- In each of an instrument's three linear axes, this part joins the lead-screw nut to the rail carriage and carries the moving load.
- Datum: the bed's top and the carriage's centre.
- Carriage: top at 13, 27 wide, 45.4 long, M3 threads on a 20 square. It must reach the end stops before anything fixed to it does.
- Load: a plate whose underside is at 37. Its four M3 screws run down through this part into the carriage.
- Screw: 8 diameter, centre line at 25, along the carriage.
- Nut: flange 22 x 3.5 on the end towards the motor, body 10.2 diameter reaching 10 into this part. Two M3 x 8 screws hold it, 16 apart, one above the other; their heads are 3 high.
- Worst thrust, frictionless: 2π x 200 N mm / 2 mm = 628 N.
- 900 a year; dry interior.

The nut's flange fixes the height. With its centre at 25 mm and 11 mm radius it fits between carriage and load with 1 mm to spare at each. The block fills that space, 24 mm high, and is milled from 6061-T6.

It is as wide as the carriage, 27 mm, but only 30 mm long. Flange and screw heads add 6.5 mm at one end and reach 21.5 mm from the centre. The carriage reaches 22.7 mm, so it meets the stop first.

Four 3.4 mm holes run right through, so one set of screws clamps load, block and carriage. About 3 mm of metal stays between them and the bore.

The bore is 10.5 mm for a 10.2 mm nut body, which lets the nut settle on the screw's line before it is tightened. Its two M3 threads are in holes 7 mm deep. If the full 628 N pulled on them, each screw would see 628 / (2 x 5.03) = 62 MPa.

CAD program (CadQuery, mm):

```python
"""Nut block."""

import cadquery as cq

CLEAR = {2: 2.4, 2.5: 2.9, 3: 3.4, 4: 4.5, 5: 5.5, 6: 6.6}  # clearance holes; tapped holes are drawn at the thread's size

CARRIAGE_H = 13
CARRIAGE_BOLTS = (20, 20)
SCREW_Z = 25
BLOCK_L = 30
BLOCK_TOP = 37
NUT_BOLTS = [(0, -8), (0, 8)]

block = (
    cq.Workplane("XY", origin=(0, 0, CARRIAGE_H))
    .box(BLOCK_L, 27, BLOCK_TOP - CARRIAGE_H, centered=(True, True, False))
    .edges("|Z")
    .fillet(2)
    .faces(">Z")
    .workplane(origin=(0, 0, BLOCK_TOP))
    .rarray(*CARRIAGE_BOLTS, 2, 2)
    .hole(CLEAR[3])
    .faces(">X")
    .workplane(origin=(BLOCK_L / 2, 0, SCREW_Z))
    .hole(10.5)
    .pushPoints(NUT_BOLTS)
    .hole(3, 7)
)

result = block
```
